Tail lamp cover for a wheelchair, 1,000 a year. It sits on the shoulder of a round plastic shroud, and LEDs shine astern through a window there.

Heights are from the shroud's rim edge, radii from its axis. The side leans in from radius 197 at the rim toward 194 at height 40, and from that same point a shoulder climbs toward height 53 at radius 146. A 20 mm round takes off the corner between them, from about height 26 up. The window opens everything beyond radius 178 and above height 12. It reaches 22 mm to one side of the lamp's centre line and 33 mm to the other.

The cover must close the window against rain and look red by day. The same part should fit both sides of the chair. An arm swings past above height 54, and an armrest outside radius 212. Shoes, walls and sun are to be expected.

The window wraps round an edge, so a flat lens can't close it. This one is a blister cut from an egg shape, 62 mm in half length and 31 in radius, set at 42° over the shoulder's round. It comes out about 106 mm long and covers the window with room on both sides. Being symmetrical, it fits left and right.

It is moulded in red polycarbonate, which takes knocks that would crack acrylic. The grade must be UV-stabilised, as plain polycarbonate yellows and turns brittle in the sun. The wall is 2.5 mm.

The underside is the exact shape of the shroud, so it seats all round and can be glued without screws or holes that would leak. A low upright rim, 1.5 mm high, lifts the blister off the seat and gives it a clean edge instead of a feather edge.

It stands about 8 mm proud of the round, and stays under the swinging arm and inside the armrest's path.

The model, in CadQuery:

```python
"""Lens. A blister with a low upright rim that sits on the shroud.

Its origin lies at radius 172 and height 21 on the lamp's centre line; y runs along the shroud's rim, and z leans outward by 42 degrees from the shroud's axis.
In the shroud's section below, the rim edge is at 222, not at 0.
"""

import math
import cadquery as cq

WALL = 2.5
SHROUD_R = 197
SHROUD_Y = 222
SHROUD_FACE_Y = 268
SHROUD_SECTION = [(0, SHROUD_FACE_Y, 0), (130, SHROUD_FACE_Y, 8), (146, 275, 16), (194, 262, 20), (SHROUD_R, SHROUD_Y, 0)]
LENS_HALF = 62
LENS_R = 31
LENS_RIM = 1.5
LENS_SEAT = (172, 243)


def bowl(section, below=0):
    """The solid of revolution under a path of corners (x, y, radius) that runs from the axis to the rim."""
    (r0, z0, _), (r1, z1, _) = section[-2:]
    z = z1 - below
    rim = r1 + (r1 - r0) * (z - z1) / (z1 - z0)
    corners = [(rim, z, 0), *section[-2::-1]]
    profile = cq.Workplane("XZ").moveTo(0, z).lineTo(rim, z)
    for before, (x, y, r), after in zip(corners, corners[1:], corners[2:]):
        corner = cq.Vector(x, y)
        a = (cq.Vector(*before[:2]) - corner).normalized()
        b = (cq.Vector(*after[:2]) - corner).normalized()
        length = r / math.tan(a.getAngle(b) / 2)
        start, end = corner + a * length, corner + b * length
        profile = profile.lineTo(start.x, start.y).tangentArcPoint((end.x, end.y), relative=False)
    return profile.lineTo(*section[0][:2]).close().revolve(360, (0, 0), (0, 1))


LENS_PLACE = cq.Location((LENS_SEAT[0], 0, LENS_SEAT[1]), (0, 42, 0))


def lens_body(inset):
    return (
        cq.Workplane("XY")
        .moveTo(0, inset - LENS_HALF)
        .ellipseArc(LENS_R - inset, LENS_HALF - inset, -90, 90)
        .close()
        .revolve(360, (0, 0), (0, 1))
        .rotate((0, 0, 0), (0, 1, 0), 90)
    )


def lens_seat():
    shroud = bowl(SHROUD_SECTION, LENS_R).rotate((0, 0, 0), (0, 0, 1), 180)
    return cq.Workplane(obj=shroud.val().moved(LENS_PLACE.inverse))


blister = lens_body(0).cut(lens_seat()).solids()
seat = blister.faces("%CONE or %TORUS").vals()
rim = [cq.Solid.extrudeLinear(f, cq.Vector(0, 0, LENS_RIM)) for f in seat]
body = blister.translate((0, 0, LENS_RIM)).val().fuse(*rim).clean()

result = cq.Workplane(obj=body).cut(lens_body(WALL).translate((0, 0, LENS_RIM)))
```
